Robot base, fixed below, carrying a turning turret; 150 a year. Origin: waist axis at the mounting face, z up, connectors at −y.

- Below: M16 threads on a 330 square; 12 mm pins at ±(135, 185); a 240 opening for tools.
- Reducer output at z = 118: 176 across, eight M12 on a 140 circle, one 10 mm pin. Its case turns: 200 across above z = 125, 250 above 158; turret above 176, within a radius of 226 up to z = 195 and wider above that. Grease drains at (0, 58).
- Cable tube, 54 across, from below: flange at z = 98, 92 across, four M5 on a 76 circle, O-ring.
- Connector plate, 238 × 138, at y = −320: M5 at x = 0, ±111, z = 18 and 142.
- Cable clip and earth lead: M6 at (±33, −96, 62), from below.
- A stop bar, 25 wide, circles at radius 199 to 224 above z = 132. Two M8 buffers face it at (±12, 216, 151).

Tilt 6.3 kN m, torque 2,450 N m; splashes.

Drum, cable room and connector box open into each other, which suits one cored casting. At 150 a year that means sand, in ductile iron for stiffness and tough lugs.

The drum is 300 mm across with a wall of at least 13 mm, which clears the turning case. A 20 mm deck between 98 and 118 takes the reducer on top, in a pilot 5 mm deep, and the cable tube beneath. Outside the pilot, out to the drum, it is 14 mm thick. All its screws go in from below.

Two pads, 400 mm long, at −y and +y take two M16 bolts each, and are spot-faced to 28 mm under the heads. At 6.3 kN m each of two bolts pulls 6.3 / 0.33 / 2 = 9.5 kN. With the arm over a corner one bolt pulls the most, 6.3 / (0.33 × √2) = 13.5 kN, which is only 86 MPa on an M16's 157 mm².

The connector box has 14 mm walls and a milled face for a gasket. The open tray on top of it is 36 mm deep. Without a drain, splashes would stand there and slop over the connectors, so an 8 mm hole through the side wall at +x lets them run down the side of the box. The hole dips 1 mm below the tray's floor to empty it, and is drilled from the same side as the buffers' thread. A rim 390 mm across ends about 3.5 mm below the turret. The stop lug is 24 mm thick and grows out of this rim, so the buffers load it only 21 mm beyond it. Seats and holes are machined; the rest stays as cast, with draft from x = 0.

CAD program (CadQuery, mm):

```python
"""Base."""

import math
import cadquery as cq

PITCH = {3: 0.5, 4: 0.7, 5: 0.8, 6: 1, 8: 1.25, 10: 1.5, 12: 1.75, 16: 2, 20: 2.5}
CLEAR = {3: 3.4, 4: 4.5, 5: 5.5, 6: 6.6, 8: 9, 10: 11, 12: 13.5, 16: 18}
AXES = {"+X": (1, 0, 0), "-X": (-1, 0, 0), "+Y": (0, 1, 0), "-Y": (0, -1, 0), "+Z": (0, 0, 1), "-Z": (0, 0, -1)}
DRAFT = 1.5
STOCK = 3
LEAD = 0.5
PILOT_DEPTH = 5
ZERO_D, ZERO_DEPTH = 6, 10  # each axis is mastered by a gauge whose pins enter a reamed hole on either side of the joint
PORT_D = 10  # the gear rooms' drains


class Holes:
    def __init__(self, axis, points, d, depth, kind="drill"):
        self.axis, self.points, self.d, self.depth, self.kind = axis, points, d, depth, kind


class Seat:
    def __init__(self, axis, floor, w, h, height, lead):
        self.axis, self.floor, self.w, self.h, self.height, self.lead = axis, floor, w, h, height, lead


def facing(axis, at=(0, 0, 0)):
    """The plane through a point that looks along an axis."""
    return cq.Plane(origin=at, xDir=(0, 1, 0) if axis in ("+X", "-X") else (1, 0, 0), normal=AXES[axis])


def ring(axis, at, circle, count, start=None):
    """A bolt circle; unless told otherwise it straddles both centre lines."""
    first = 180 / count if start is None else start
    angles = [math.radians(first + k * 360 / count) for k in range(count)]
    return [facing(axis, at).toWorldCoords((circle / 2 * math.cos(a), circle / 2 * math.sin(a))) for a in angles]


def row(middle, pitch, count):
    return [middle + (k - (count - 1) / 2) * pitch for k in range(count)]


def both(size):
    return (-size, size)


def bore(axis, floor, d, height, lead=LEAD):
    return Seat(axis, floor, d, None, height, lead)


def recess(axis, floor, w, height):
    return Seat(axis, floor, w, None, height, 0)


def faced(axis, floor, w, h, height=6):
    """An open face."""
    return Seat(axis, floor, w, h, height, 0)


def zero_hole(axis, at):
    return Holes(axis, [at], ZERO_D, ZERO_DEPTH, "ream")


def drain(axis, at, depth):
    return Holes(axis, [at], PORT_D, depth, "tap through")


def tap_drill(holes):
    return round(holes.d - PITCH[holes.d] + 1e-6, 1)


def drilled_depth(holes):
    return holes.depth + 2 * PITCH[holes.d]


class Reducer:
    def __init__(self, body_d, out, out_d, out_circle, out_count, out_screw, pin):
        self.body_d, self.out, self.out_d = body_d, out, out_d
        self.out_circle, self.out_count, self.out_screw, self.pin = out_circle, out_count, out_screw, pin


WAIST_UNIT = Reducer(200, 58, 176, 140, 8, 12, (10, 24))
WAIST_SEAL = (54, 72, 8)


def output_ring(unit, axis, at):
    return ring(axis, at, unit.out_circle, unit.out_count)


def pin_hole(unit, axis, at, depth, kind="ream through"):
    """For the dowel that clocks a link on a reducer's output."""
    return Holes(axis, ring(axis, at, unit.out_circle, 1, 180), unit.pin[0], depth, kind)


RISER_W = 400
BASE_BOLTS, DOWEL_D, DOWEL_L, DOWEL_AT = 330, 12, 24, (135, 185)
BASE_R, BASE_WALL, RIM_R, RIM_Z, FOOT_R, PAD, PAD_H = 150, 13, 195, (146, 171), 186, 80, 28
TURRET_Z = 176
DECK_Z, DECK_T = TURRET_Z - WAIST_UNIT.out, 20
BOX_HALF, BOX_Y, BOX_Z, BOX_WALL, NECK_TOP, TRAY_TOP, TRAY_FRONT = 120, -320, (10, 150), 14, 128, 188, -228
TUBE_D = WAIST_SEAL[0]
TUBE_CIRCLE = 76
TUBE_CORD = 2  # the O-ring on top of its flange
AXIS_BUFFER_D = 40
AXIS_BUFFER_STUD = (8, 10)
WAIST_LUG_T, WAIST_BUFFER_AT = 24, (216, 151)
WAIST_DRAIN_R = 58
CLIP_REACH = 33
CLIP_PAD = 24
BASE_CLIP = (-96, 62)


def block(x, y, z):
    """A block between two sizes on each axis."""
    size = [max(s) - min(s) for s in (x, y, z)]
    return cq.Workplane("XY").box(*size, centered=False).translate((min(x), min(y), min(z)))


def outline(corners):
    """A face through (u, v) or (u, v, corner radius)."""
    wire = cq.Wire.makePolygon([cq.Vector(*c[:2]) for c in corners], close=True)
    face = cq.Face.makeFromWires(wire)
    for c in corners:
        if len(c) > 2:
            at = cq.Vector(*c[:2])
            face = face.fillet2D(c[2], [min(face.Vertices(), key=lambda v: (v.Center() - at).Length)])
    return face


def spun(corners):
    """Revolves a half section with corner radii about Z."""
    section = outline(corners).moved(cq.Location(cq.Plane.named("XZ")))
    return cq.Solid.revolve(section, 360.0, cq.Vector(0, 0, 0), cq.Vector(0, 0, 1))


def corners_of(u, v, r=0):
    return [(a, b, r)[:3 if r else 2] for a, b in ((u[0], v[0]), (u[1], v[0]), (u[1], v[1]), (u[0], v[1]))]


def tapered(corners, reach, edge=0, draft=DRAFT):
    """A boss that narrows away from the YZ plane, with round corners and, if given, a round edge."""
    solid = cq.Solid.extrudeLinear(outline([c[:2] for c in corners]), cq.Vector(0, 0, reach), taper=draft)
    for u, v, r in (c for c in corners if len(c) > 2):
        corner = cq.Vertex.makeVertex(u, v, 0)
        uprights = [e for e in solid.Edges() if abs(e.Center().z - reach / 2) < 1e-3]
        solid = solid.fillet(r, [min(uprights, key=lambda e: e.distance(corner))])
    if edge:
        solid = solid.fillet(edge, [e for e in solid.Edges() if abs(e.Center().z - reach) < 1e-3])
    return solid.moved(cq.Location(cq.Plane.named("YZ")))


def drafted(corners, reach, edge=0, draft=DRAFT):
    """A body that narrows both ways from the parting."""
    half = tapered(corners, reach, edge, draft)
    return half.fuse(half.mirror("YZ"))


def drill(body, *groups):
    """Threads are plain, at their major diameter; a blind one is drilled two pitches deeper. A blind reamed hole ends in the drill's point."""
    tools = []
    for g in groups:
        steps = [(g.d / 2, -g.depth)]
        if g.kind == "tap":
            steps += [(tap_drill(g) / 2, -g.depth), (tap_drill(g) / 2, -drilled_depth(g))]
        tool = spun([(0, 0), (g.d / 2, 0), *steps, (0, steps[-1][1] - 0.3 * g.d * (g.kind == "ream"))])
        tools += [tool.moved(cq.Location(facing(g.axis, p))) for p in g.points]
    return body.cut(cq.Workplane("XY").newObject(tools))


def machine(body, *seats):
    tools = []
    for s in seats:
        plane = facing(s.axis, s.floor)
        if s.h:
            tools.append(cq.Workplane(plane).rect(s.w, s.h).extrude(s.height).val())
        else:
            r = s.w / 2
            mouth = [(r, s.height - s.lead), (r + s.lead, s.height)] if s.lead else [(r, s.height)]
            tools.append(spun([(0, 0), (r, 0), *mouth, (0, s.height)]).moved(cq.Location(plane)))
    return body.cut(cq.Workplane("XY").newObject(tools))


BOX_FACE = faced("-Y", (0, BOX_Y, sum(BOX_Z) / 2), 2 * BOX_HALF + 10, BOX_Z[1] - BOX_Z[0] + 10)
BASE_BOLT_AT = [(x, y) for x in both(BASE_BOLTS / 2) for y in both(BASE_BOLTS / 2)]
BASE_SEATS = [faced("-Z", (0, 0, 0), RISER_W + 10, RISER_W + 10, 6),
              recess("-Z", (0, 0, DECK_Z - DECK_T), 2 * 82, 5),
              recess("-Z", (0, 0, DECK_Z - DECK_T + 0.8 * TUBE_CORD), TUBE_D + 2.8 * TUBE_CORD, 0.8 * TUBE_CORD),
              bore("-Z", (0, 0, DECK_Z + 1), TUBE_D, DECK_T + 1 - 0.8 * TUBE_CORD),
              recess("+Z", (0, 0, DECK_Z + PILOT_DEPTH), WAIST_UNIT.body_d, STOCK + 1),
              bore("+Z", (0, 0, DECK_Z), WAIST_UNIT.out_d, PILOT_DEPTH),
              *[recess("+Z", (x, y, PAD_H), 36, 7) for x, y in BASE_BOLT_AT],
              BOX_FACE]
DOWELS_AT = [DOWEL_AT, tuple(-v for v in DOWEL_AT)]
PLATE_SCREWS_AT = [(x, z) for x in (*both(BOX_HALF - 9), 0) for z in (BOX_Z[0] + 8, BOX_Z[1] - 8)]
TUBE_TAPS = Holes("-Z", ring("-Z", (0, 0, DECK_Z - DECK_T), TUBE_CIRCLE, 4), 5, 12, "tap")
PLATE_TAPS = Holes("-Y", [(x, BOX_Y, z) for x, z in PLATE_SCREWS_AT], 5, 12, "tap")
BASE_BOSS_TAPS = Holes("-Z", [(x, *BASE_CLIP) for x in both(CLIP_REACH)], 6, 12, "tap")  # for the harness's clip and the earth lead
BASE_SEATS += [recess("-Z", q, CLIP_PAD + 6, STOCK + 1) for q in BASE_BOSS_TAPS.points]
BASE_DRAINS = Holes("+Z", ring("+Z", (0, 0, DECK_Z), 234, 6, 0), 8, DECK_T)  # they also hold it on the machine
BASE_HOLES = [Holes("-Z", [(*p, 0) for p in BASE_BOLT_AT], CLEAR[16], PAD_H),
              Holes("-Z", [(*p, 0) for p in DOWELS_AT], DOWEL_D, DOWEL_L / 2 + 0.5, "ream"),
              Holes("-Z", output_ring(WAIST_UNIT, "-Z", (0, 0, DECK_Z - DECK_T)), CLEAR[WAIST_UNIT.out_screw], DECK_T),
              pin_hole(WAIST_UNIT, "-Z", (0, 0, DECK_Z - DECK_T), DECK_T), TUBE_TAPS, PLATE_TAPS]
WAIST_DRAIN = drain("-Z", (0, WAIST_DRAIN_R, DECK_Z - DECK_T), DECK_T)
WAIST_BUFFER_TAP = Holes("+X", [(WAIST_LUG_T / 2, *WAIST_BUFFER_AT)], AXIS_BUFFER_STUD[0], WAIST_LUG_T, "tap through")
TRAY_DRAIN = Holes("+X", [(BOX_HALF, (BOX_Y + TRAY_FRONT) / 2, BOX_Z[1] + 5)], 8, 18)  # dips 1 below the tray's floor, and ends past the round at its foot
BASE_JIGGED = [BASE_BOSS_TAPS, WAIST_DRAIN, WAIST_BUFFER_TAP, TRAY_DRAIN, zero_hole("+X", (RIM_R + 1, 0, sum(RIM_Z) / 2 - 2))]
BASE_BLEND = [(0, 116, 176, 126, 24, 78), (92, 119, 172, 123, 26, 74), (148, 121, 160, 156, 28, 31)]  # from drum to pads: x; inner side, foot and crest in y; foot and crest in z


def base_outside():
    """As moulded, with its machining stock."""
    body = cq.Workplane(obj=spun([(0, -8), (FOOT_R, -8), (FOOT_R, 11, 5), (BASE_R, 22, 14), (BASE_R, RIM_Z[0] - 10, 10), (RIM_R, RIM_Z[0], 6), (RIM_R, RIM_Z[1] - 4, 6), (0, RIM_Z[1] + 13)]))
    under = [(-RIM_R, -1.5), (0, -5.5), (RIM_R, -1.5), (RIM_R, -10), (-RIM_R, -10)]
    body = body.cut(cq.Workplane("XZ").polyline(under).close().extrude(RIM_R, both=True))  # draft under the foot

    # bolting pads
    pads = drafted(corners_of((RISER_W / 2 - PAD - 3, RISER_W / 2 + 3), (-STOCK - 2.8, PAD_H + 6), 5), RISER_W / 2, 4, 1.1)
    rows = [(-x, *rest) for x, *rest in BASE_BLEND[:0:-1]] + BASE_BLEND
    blend = cq.Solid.makeLoft([cq.Wire.makePolygon([cq.Vector(x, y0, z0), cq.Vector(x, y1, z0), cq.Vector(x, y2, z1), cq.Vector(x, y0, z1)], close=True)
                               for x, y0, y1, y2, z0, z1 in rows], True)
    body = body.union(pads.mirror("XZ")).union(blend.mirror("XZ")).union(pads).union(blend)

    y, z = WAIST_BUFFER_AT  # the lug that carries the waist's two buffers
    body = body.union(drafted(corners_of((BASE_R - 10, y + AXIS_BUFFER_D / 2 + 2), row(z - 0.5, AXIS_BUFFER_D + 3, 2), 4), WAIST_LUG_T / 2))
    rim_pad = tapered(corners_of((-124, -86), (RIM_Z[0] - 14, RIM_Z[0] + 14), 5), 70, 4)
    body = body.union(rim_pad.mirror("YZ").translate(cq.Vector(-80, 0, 0)))  # pad under the rim
    body = body.union(drafted(corners_of((BOX_Y + 40, -90), (BOX_Z[0] + 2, NECK_TOP), 8), BOX_HALF - 6, 8))
    body = body.union(drafted(corners_of((BOX_Y - STOCK - 2, TRAY_FRONT), (BOX_Z[0] - 2, BOX_Z[1] + 2), 3), BOX_HALF, 3))
    return body.union(drafted(corners_of((BOX_Y + 1, TRAY_FRONT - 1), (BOX_Z[1] - 22, TRAY_TOP + 18)), BOX_HALF - 3, 12))


def base_cores():
    """The reducer's well with the cable room under it, and the tray on the connector box."""
    inner, low, pilot, rim = BASE_R - BASE_WALL, DECK_Z - DECK_T, WAIST_UNIT.out_d / 2 - STOCK, DECK_Z + PILOT_DEPTH + STOCK
    room = cq.Workplane(obj=spun([(0, -40), (inner - 2, -40), (inner - 2, 0), (inner, low + 4, 8), (88, low + 4, 3), (80, low - 2), (TUBE_D / 2 - 3, low - 2), (TUBE_D / 2 - 3, DECK_Z + STOCK),
                                  (pilot - 2, DECK_Z + STOCK), (pilot, rim), (95, rim), (101, DECK_Z - 2, 3), (inner - 3, DECK_Z - 2, 8), (inner - 6, RIM_Z[1] + 35), (0, RIM_Z[1] + 35)]))
    room = room.union(block(both(BOX_HALF - BOX_WALL - 4), (-60 - 150, -60), (BOX_Z[0] + BOX_WALL, low - 4)).edges("|Y").fillet(12))
    room = room.union(block(both(BOX_HALF - BOX_WALL - 4), (-165 - 90, -165), (BOX_Z[0] + BOX_WALL, NECK_TOP - 12)).edges("|Y").fillet(12))
    room = room.union(block(both(BOX_HALF - BOX_WALL), (BOX_Y - 38, TRAY_FRONT - 12), (BOX_Z[0] + BOX_WALL + 1, BOX_Z[1] - BOX_WALL - 1)).edges("|Y").fillet(8))
    for x, y, z in BASE_BOSS_TAPS.points:
        boss = spun([(0, z - STOCK), (CLIP_PAD / 2, z - STOCK, 2), (CLIP_PAD / 2 + 2, low + 8), (0, low + 8)])
        room = room.cut(boss.translate(cq.Vector(x, y, 0)))
    tray = (
        block(both(BOX_HALF - 11), (BOX_Y + 11, TRAY_FRONT - 10), (BOX_Z[1] + 2, TRAY_TOP + 2))
        .edges("|Z").fillet(10)
        .faces("<Z").edges().fillet(5)
        .union(block(both(BOX_HALF + 4), (BOX_Y - 4, TRAY_FRONT + 6), (TRAY_TOP, TRAY_TOP + 30)))  # its print leaves the rim flat
    )
    return room, tray


base = base_outside()
for core in base_cores():
    base = base.cut(core)
base = machine(base, *BASE_SEATS)
result = drill(base, *BASE_HOLES, BASE_DRAINS, *BASE_JIGGED)
```
